This cross member ties the two rear uprights of a welded steel frame and carries the back edge of an equipment deck. Each trolley has two, so 400 a year.

- Uprights: 20 mm square steel tubes with inner faces 190 mm apart. The rail fits between them and is never taken out.
- Deck: lies on top, held by two M4 screws 75 mm either side of the rail's middle. They need threads that a fitter can use from above.
- Access: two M5 socket-head screws sit in a parallel rail 150 mm ahead, 52 mm either side of the middle and at mid-height. Heads are 8.5 mm across and washers 10 mm. A driver must reach them from behind, straight through this rail.
- Load: up to 4 N·m of vertical bending from a side load on one upright.
- Indoors, coated with the frame.

A 20 × 20 × 1.5 mm S235 tube matches the uprights, so its faces lie flush with theirs for welding. It is sawn square to 190 mm.

Two 12 mm holes run from back to front, 52 mm either side of the middle. They pass the driver, and also a dropped screw with its 10 mm washer. They sit at mid-height, where bending stress is lowest. The weakest section is at a deck screw's hole in the top wall, with Z = 480 mm³, so 4 N·m gives about 8 MPa.

A 1.5 mm wall is too thin for a useful M4 thread. Two 6 mm holes in the top wall therefore take rivet nuts, which are set from above after coating.

CAD program (build123d, mm):

```python
"""Rear rail."""

from build123d import *

TUBE = 20
TUBE_WALL = 1.5
TUBE_CORNER = 2
POST_X = 105
FRONT_BOSS_X = 52
DECK_SCREW_X = 75
ACCESS_HOLE = 12
RIVET_NUTS = {4: (6, 9, 1, 7.5, 4.5), 6: (9, 13, 1.5, 10, 6.5)}  # hole, head, head's height, length as set, thread's length
RAIL_L = 2 * POST_X - TUBE


def square_tube():
    with BuildSketch() as profile:
        RectangleRounded(TUBE, TUBE, TUBE_CORNER)
        RectangleRounded(TUBE - 2 * TUBE_WALL, TUBE - 2 * TUBE_WALL, TUBE_CORNER - TUBE_WALL, mode=Mode.SUBTRACT)
    return profile.sketch


hole = ACCESS_HOLE

with BuildPart() as tube:
    with BuildSketch(Plane.YZ):
        add(square_tube())
    extrude(amount=RAIL_L / 2, both=True)
    with BuildSketch(Plane.XZ):
        with GridLocations(2 * FRONT_BOSS_X, 0, 2, 1):
            Circle(hole / 2)
    extrude(amount=TUBE, both=True, mode=Mode.SUBTRACT)
    with Locations((-DECK_SCREW_X, 0, TUBE / 2), (DECK_SCREW_X, 0, TUBE / 2)):
        Hole(RIVET_NUTS[4][0] / 2, TUBE / 2)

result = tube.part
```
